A feeder's head is angled on two tapered joints. In each, a hand screw draws an iron plug into an iron socket, and must also force it out again, because the taper sticks.

Depths are from the thrust bearing's seat on the socket's outside:
- Bearing: 17 mm bore, 30 mm outside, 4 mm thick.
- A 17 mm hole passes through 21 mm of iron. A flat 32 mm wide surrounds it on the inside.
- The plug's end is 40 to 42 mm down, tapped M16, with at least 27 mm of thread.
- Nearby metal rises 25 mm above the seat. On the tilting joint the feeder's arm also runs past on one side, as near as 56 mm to the screw's axis.
- Turned by a sliding bar 11 mm across and 146 mm long, with up to 150 N. That draws 15 kN; freeing the plug takes about 4 kN.
- Dusty workshop; 600 a year.

Drawing in is the easy half. A collar 30 mm across covers the bearing, and a 16.9 mm pilot centres it. At the 13 mm relief, 15 kN is 113 MPa, about 135 with the twist, so free-cutting steel is strong enough. It is turned from bar and zinc plated.

Pushing out needs a second shoulder, which cannot pass the 17 mm hole. So the shank has a circlip groove, 15.2 mm across, just inside the socket. A 1.5 mm washer and a 1 mm circlip go on there and make the screw captive with 0.6 mm of play. Backed off, it bears on the inner flat and drives the plug out. The groove's wall takes 4 kN on 19.6 mm², about 200 MPa.

The M16 thread starts below the groove and enters the plug by 21 mm or more. The bar's hole is 39 mm above the collar, so the bar clears the metal round the seat by 15 mm. It doesn't clear the arm on the tilting joint: centred, it reaches 73 mm, and the arm is 56 mm away. There its long end is kept on the side away from the arm, and the bar is slid through after each half turn.

The part in build123d (millimetres):

```python
"""Cone screw; z = 0 is the collar's outer face, 7 mm above the bearing's seat, and z points toward the handle's end."""

import math
from typing import NamedTuple
from build123d import *

UP = (0, 0, 1)
LEFT = (-1, 0, 0)
CUT = Mode.SUBTRACT
PITCH = {4: 0.7, 5: 0.8, 6: 1, 8: 1.25, 10: 1.5, 12: 1.75, 14: 2, 16: 2}  # ISO 261 coarse
LEAD_IN = 0.5
DRILL_POINT = 140


def tan(angle):
    return math.tan(math.radians(angle))


class Bore(NamedTuple):
    """A hole from its mouth along way. kind: drill, flat (counterbore), tap, ream or bore; fine: a pitch that isn't the coarse one."""
    at: tuple
    way: tuple
    d: float
    depth: float
    kind: str = "drill"
    fine: float = 0

    @property
    def pitch(self):
        return self.fine or PITCH[self.d]

    @property
    def pilot(self):
        """Diameter and depth of the drill that opens it."""
        if self.kind == "tap":
            return round(self.d - self.pitch + 0.01, 1), self.depth + 2 * self.pitch
        if self.kind == "ream":
            return round(self.d - (0.2 if self.d <= 13 else 0.5), 1), self.depth + 1
        return self.d, self.depth


def stepped(start, *steps, edge=LEAD_IN, hollow=False):
    """A turned outline as (diameter, z), from steps (diameter, z at its end); every outer corner is chamfered."""
    air, way, line = (1e6, -1, []) if hollow else (0, 1, [])
    sizes = [air, *(d for d, _ in steps), air]
    for before, (d, end), after in zip(sizes, steps, sizes[2:]):
        for other, z, along in ((before, start, 1), (after, end, -1)):
            c = min(edge, way * (d - other) / 2, (end - start) / 3)
            line += [(d - 2 * way * c, z), (d, z + along * c)][::along] if c > 0 else [(d, z)]
        start = end
    return [p for k, p in enumerate(line) if k == 0 or math.dist(p, line[k - 1]) > 1e-6]


CIRCLIPS = {15: (14.3, 1, 18.4), 16: (15.2, 1, 19.6), 18: (17, 1.2, 21.8),  # DIN 471: groove, thick, outside
            20: (19, 1.2, 23.6), 25: (23.9, 1.2, 29.9), 30: (28.6, 1.5, 34.6)}


def grooved(outline, size, z):
    """The outline with a circlip's groove from z upward; its edges stay sharp."""
    floor, top = CIRCLIPS[size][0], z + CIRCLIPS[size][1] + 0.1
    below, above = [p for p in outline if p[1] < z], [p for p in outline if p[1] > top]
    return [*below, (below[-1][0], z), (floor, z), (floor, top), (above[0][0], top), *above]


HANDLE_D, HANDLE_LENGTH, BAR_AT = 22, 55, 39
BAR_D = 11
CONE_BEARING = (17, 30, 4)
CONE_SHANK, CONE_THREAD, CONE_COLLAR = 70, 30, 3
CONE_SEAT = CONE_COLLAR + CONE_BEARING[2]
THRUST = 1.5
KEEPER_SEAT, KEEPER_PLAY = 28, 0.5  # a washer and a circlip keep each cone screw in its socket: backed off, it pushes the cone out
KEEPER_CLIP = -KEEPER_SEAT - KEEPER_PLAY - THRUST - 1.1


def handle_screw(d, relief, shank, thread, edge, shoulder):
    """The shoulder's edge is only broken, so that it bears on its whole face."""
    stem = stepped(-shank, (d, thread - shank), (relief, thread - shank + 4), (d, 0), (HANDLE_D, HANDLE_LENGTH), edge=edge)
    return [*stem[:-5], *shoulder, *stem[-2:]]


CONE_PILOT = CONE_BEARING[0] - 0.1
CONE_SHOULDER = [(16, -CONE_SEAT - 1.5), (CONE_PILOT, -CONE_SEAT), (CONE_PILOT, -CONE_COLLAR), *stepped(-CONE_COLLAR, (CONE_BEARING[1], 0), edge=0.3), (HANDLE_D, 0)]
CONE_SCREW = grooved(handle_screw(16, 13, CONE_SHANK, CONE_THREAD, 1.5, CONE_SHOULDER), 16, KEEPER_CLIP)
HANDLE_HOLES = [Bore((HANDLE_D / 2, 0, BAR_AT), LEFT, BAR_D, HANDLE_D + 2, "ream")]


def turned(outside, inside=None, plane=Plane.XZ):
    """The half section of a round piece, for revolve."""
    inside = inside or [(0, outside[0][1]), (0, outside[-1][1])]
    if inside[0][1] > outside[0][1]:
        inside = [(0, outside[0][1]), *inside]
    with BuildSketch(plane) as half:
        Polygon(*[(d / 2, z) for d, z in dict.fromkeys([*outside, *inside[::-1]])], align=None)
    return half.sketch


def spun(outline, at=(0, 0, 0), way=UP):
    """A round lump from its outline (diameter, distance along way)."""
    corners = dict.fromkeys([(0, outline[0][1]), *outline, (0, outline[-1][1])])
    lump = Solid.revolve(Face(Wire.make_polygon([(d / 2, 0, z) for d, z in corners])), 360, Axis.Z)
    return lump.moved(Plane(at, z_dir=way).location * Rot(0, 0, 37))


def drill(holes):
    """Takes the holes out of the piece that is being built."""
    tools = []
    for hole in holes:
        (pilot, deep), d = hole.pilot, hole.d
        outline = [(d, 0), (d, hole.depth)]
        if hole.kind in ("ream", "bore"):
            outline = [(d + 2 * LEAD_IN, 0), (d, LEAD_IN), (d, hole.depth)]
        if hole.kind in ("tap", "ream"):
            outline += [(pilot, hole.depth), (pilot, deep)]
        if hole.kind not in ("flat", "bore"):
            outline += [(0, deep + pilot / 2 / tan(DRILL_POINT / 2))]
        tools.append(spun(outline, hole.at, hole.way))
    if tools:
        add(tools, mode=CUT)


outside = CONE_SCREW
inside = None
holes = HANDLE_HOLES

with BuildPart() as piece:
    revolve(turned(outside, inside), Axis.Z)
    drill(holes)

result = piece.part
```
